- Two thin plates form a drone's centre frame. This piece holds them apart wherever a screw passes through both.
- Distance between the plates' inner faces: 50 mm.
- M4 screws pass through 4.5 mm plate holes at most places, and M5 screws through 5.5 mm holes at four. One piece should serve both.
- Tightening a screw presses on it with up to 3,000 N.
- Spray mist and wash water may get in. Every gram counts, since there are 22 in each aircraft.
- 4,400 a year.

A plain tube does this: the screw passes through, and the ends meet the plates. I saw it from 6061 aluminium to 50 mm, tumble off the burrs so that the ends sit flat, and anodise it against the wet.

The bore is 6 mm, which passes an M5 screw with 0.5 mm to spare all round and also takes the M4, so there is only one length and size to stock. The outside is 8 mm. That leaves 22 mm² of metal, and 3,000 N puts 136 MPa on it, about half of what 6061-T6 stands. The plate sees the same pressure, as the ring, when centred, bears wholly outside the 5.5 mm hole.

Threaded pillars would need tapping at both ends and two screws each. Here one screw ties both plates.

CAD program (OpenSCAD, mm):

```openscad
// Spacer.

$fn = 96;

GAP = 50;
SPACER_D = 8;
SPACER_BORE = 6;
eps = 0.01;

// From z = 0 up.
module tube(d, wall, length) {
    difference() {
        cylinder(d = d, h = length);
        translate([0, 0, -eps])
            cylinder(d = d - 2 * wall, h = length + 2 * eps);
    }
}

tube(SPACER_D, (SPACER_D - SPACER_BORE) / 2, GAP);
```
